Two fitters carry a glass lifter of up to 54 kg by its two handles, which also take the knocks meant for its controls. Each handle bridges two parallel 60 mm square tubes, whose centres are 420 mm apart, and is welded to their tops. A 4 mm hole in each top, central under the foot, lets the handle's air out into the tube during welding. Measured from those tops, the controls beside it rise up to 74 mm, and nothing may stand higher than 175 mm. A gloved hand must pass beneath the grip. Lifted at one end, or slung by one handle, the lifter loads it with up to 530 N upwards. It is used outdoors, and 400 are needed a year.

One bent tube does both jobs, with no joint in the grip. I choose S235 tube of 32 mm with a 2.5 mm wall, thick enough to hold in a glove. If the whole 530 N pulls at mid-span and the feet give no help, the stress is 530 x 420 / 4 / 1587 = 35 MPa.

The grip's centreline is 102 mm above the feet. That leaves 86 mm under the tube for the hand and puts its top at 118 mm, 44 mm above the controls and well inside the height limit.

Both bends have a radius of 80 mm, 2.5 times the diameter, so one bending tool makes them without flattening the tube much. The feet are cut square and stand on the flat of the 60 mm tubes.

CAD program (FreeCAD, mm):

```python
"""Handle."""

import math

import FreeCAD as App
import Part
from FreeCAD import Vector

CUP_X = 210
HANDLE_D, HANDLE_R, HANDLE_H = 32, 80, 102
HANDLE_WALL = 2.5

bend_x = CUP_X - HANDLE_R
bend_z = HANDLE_H - HANDLE_R
mid = HANDLE_R * math.sqrt(0.5)

p1 = Vector(-CUP_X, 0, 0)
p2 = Vector(-CUP_X, 0, bend_z)
p3 = Vector(-bend_x, 0, HANDLE_H)
p4 = Vector(bend_x, 0, HANDLE_H)
p5 = Vector(CUP_X, 0, bend_z)
p6 = Vector(CUP_X, 0, 0)

path = Part.Wire([
    Part.LineSegment(p1, p2).toShape(),
    Part.Arc(p2, Vector(-bend_x - mid, 0, bend_z + mid), p3).toShape(),
    Part.LineSegment(p3, p4).toShape(),
    Part.Arc(p4, Vector(bend_x + mid, 0, bend_z + mid), p5).toShape(),
    Part.LineSegment(p5, p6).toShape(),
])

outer = Part.Wire([Part.makeCircle(HANDLE_D / 2, p1)])
inner = Part.Wire([Part.makeCircle(HANDLE_D / 2 - HANDLE_WALL, p1)])
handle = path.makePipeShell([outer], True, False).cut(
    path.makePipeShell([inner], True, False)
)

result = handle
Part.show(result)
```
